Three belt axes of a dispensing machine find their home with a slotted optical sensor. This part interrupts the light; 360 a year.

It hangs from the underside of a moving plate, which is the datum. The plate has two M3 threads, 7 mm apart along the travel. They lie 7 mm to one side of the sensor's slot. The slot is 5 mm wide and runs along the travel. The sensor's top is 4 mm below the plate on one axis and 4.5 mm on the other two. The slot's floor is 11 mm deeper. On the axis with the 4 mm gap, a guide rail runs beneath the part, in line with the slot; its top is 13 mm below the plate.

At home the light beam stands 3.5 mm along the travel from the midpoint of the two threads, and it must be covered. The part has to enter the slot by at least 6 mm. It passes at up to 800 mm/s and must never touch. Silicone and cleaning solvent may reach it.

It carries no load, so the least metal that stays straight will do: 1 mm stainless 304, laser cut and folded once into an angle. Stainless needs no paint, which would thicken the blade and chip.

The blade hangs 12 mm below the plate. It enters the slot by 8 mm on one axis and 7.5 mm on the others, and clears the floor by 3 mm or more. The guide rail is closer: the blade passes 1 mm above it, so it must not be made longer. In the 5 mm slot it has 2 mm on each side, enough for the play of two 3.4 mm screw holes.

The part is 14 mm long in the direction of travel, centred on the holes. With the beam 3.5 mm off centre at home, another 3.5 mm of blade still covers it.

The foot reaches 11 mm sideways under the plate. With low button heads it stays above the sensor's top. Tumbling takes off the laser's burr.

The part in build123d (millimetres):

```python
"""Flag."""

from itertools import pairwise
from build123d import *

UP = (0, 0, 1)
DOWN = (0, 0, -1)
BACK = (0, 1, 0)
RIGHT = (1, 0, 0)
CUT = Mode.SUBTRACT


def seats(way, points, along=None):
    """Places for holes and screws at these points, their z pointing out of the face."""
    return [Plane(origin=p, x_dir=along, z_dir=way).location for p in points]


def sunk(places, depth):
    return [place * Pos(0, 0, -depth) for place in places]


def both(half):
    return (-half, half)


CLEARANCE = {3: 3.4, 4: 4.5, 5: 5.5, 6: 6.6, 8: 9}
THIN = 1
FLAG_W = 14
FLAG_H = 12
FLAG_FOOT = 11
FLAG_PITCH = 7
FLAG_SCREWS = seats(DOWN, [(x, 7, 0) for x in both(FLAG_PITCH / 2)])


def rod(d, z, places=(Pos(),), mode=Mode.ADD):
    with Locations(*sunk(places, -sum(z) / 2)):
        Cylinder(d / 2, abs(z[1] - z[0]), mode=mode)


def prism(sketch, axis, span, mode=Mode.ADD):
    """Extrudes a sketch along an axis; it is drawn in y z, x z or x y."""
    plane = {"X": Plane.YZ.offset(span[0]), "Y": Plane.XZ.offset(-span[0]), "Z": Plane.XY.offset(span[0])}[axis]
    extrude(plane * sketch, amount=span[1] - span[0], dir={"X": RIGHT, "Y": BACK, "Z": UP}[axis], mode=mode)


def offset_line(points, t):
    line = [Vector(p) for p in points]
    normals = [Vector(a.Y - b.Y, b.X - a.X).normalized() for a, b in pairwise(line)]
    return [p + (m + n) * (t / (1 + m.dot(n))) for p, m, n in zip(line, [normals[0], *normals], [*normals, normals[-1]])]


def folded(points, t):
    """The section of a folded sheet that lies left of the line, with inside radii of one thickness."""
    line, inner = [Vector(p) for p in points], offset_line(points, t)
    with BuildSketch() as sketch:
        Polygon(*line, *inner[::-1], align=None)
        for before, corner, after, other in zip(line, line[1:], line[2:], inner[1:]):
            convex = (corner - before).cross(after - corner).Z > 0
            fillet(sketch.vertices().sort_by_distance(corner)[0], 2 * t if convex else t)
            fillet(sketch.vertices().sort_by_distance(other)[0], t if convex else 2 * t)
    return sketch.sketch


def drill(places, d, depth):
    rod(d, (-depth, 0), places, CUT)


def clear(places, size, depth):
    drill(places, CLEARANCE[size], depth)


with BuildPart() as part:
    prism(folded([(FLAG_FOOT, 0), (-THIN / 2, 0), (-THIN / 2, -FLAG_H)], THIN), "X", both(FLAG_W / 2))
    clear(sunk(FLAG_SCREWS, -THIN), 3, THIN)

result = part.part
```
